A bandsaw's blade guard is closed on one side by a steel strip that rolls up on a spool inside the saw's head. Please design the piece that holds the spool's pivot.

The pivot is a shoulder screw, 10 mm in diameter and 90 mm long, with an M8 thread 13 mm long. It points to the front, and its shoulder must seat in the plane of the rear face of a 5 mm steel wall. That wall ends 27 mm to the left of the pivot's axis and runs on above and below it. The head's floor ends under the wall's end, 14.6 mm below the level of the axis.

The strip pulls down with 85 N, 43 mm in front of the shoulder's seat. It runs whenever the guard is raised or lowered, in fine sawdust. We build 500 saws a year.

The shoulder seats in the plane of the wall's rear face, so a flat plate welded behind the wall puts it there without any machining. I cut it by laser from 8 mm S235 and tap it M8. The screw has a neck of about 3 mm under its shoulder, so eight millimetres engage about 5 mm of thread, or four turns, and the screw's end stands out behind. That is less than a full diameter, but enough: the strip's pull loads the thread with about 85 N x 43 mm / 5 mm = 0.7 kN, and four turns of M8 in S235 hold over 10 kN.

The plate laps the wall by 20 mm for the weld and reaches 12 mm past the axis. Its underside is 12 mm below the axis, which leaves 2.6 mm to the floor. The top edge rises towards the wall, so the plate is 28 mm high where it leaves the wall.

The strip's pull twists it there with 85 N x 43 mm = 3.7 N·m, which is under 10 MPa in an 8 x 28 mm section. The free corners are rounded to 8 mm.

CAD program (CadQuery, mm):

```python
"""Shutter lug, in the saw's coordinates: x = 0 at the wheel axles, y = 0 at the frame's front, z = 0 at the floor.
y points to the rear; the pivot's axis is at x = 183, z = 1547, and its shoulder seats at y = 97, the wall's rear face."""

import cadquery as cq

WELL_X = 158
BEAM_Y = 92
STIFFENER_T = 5
BLADE_X = 235
GUARD_X = (-34, 26)
SHUTTER_X = GUARD_X[0] - 1
SHUTTER_D = 34
SHUTTER_Z = 1547
SHUTTER_AXIS = (BLADE_X + SHUTTER_X - SHUTTER_D / 2, SHUTTER_Z)
SHUTTER_LUG_T = 8
SHUTTER_LUG_Y = BEAM_Y + STIFFENER_T

x, z = SHUTTER_AXIS
lug = (
    cq.Workplane("XZ", origin=(0, SHUTTER_LUG_Y, 0))
    .polyline([(WELL_X - 22, z - 12), (x + 12, z - 12), (x + 12, z + 12), (WELL_X - 22, z + 18)])
    .close()
    .extrude(-SHUTTER_LUG_T)
    .edges("|Y and >X")
    .fillet(8)
    .faces("<Y")
    .workplane(origin=(x, SHUTTER_LUG_Y, z))
    .hole(8)
)

result = lug
```
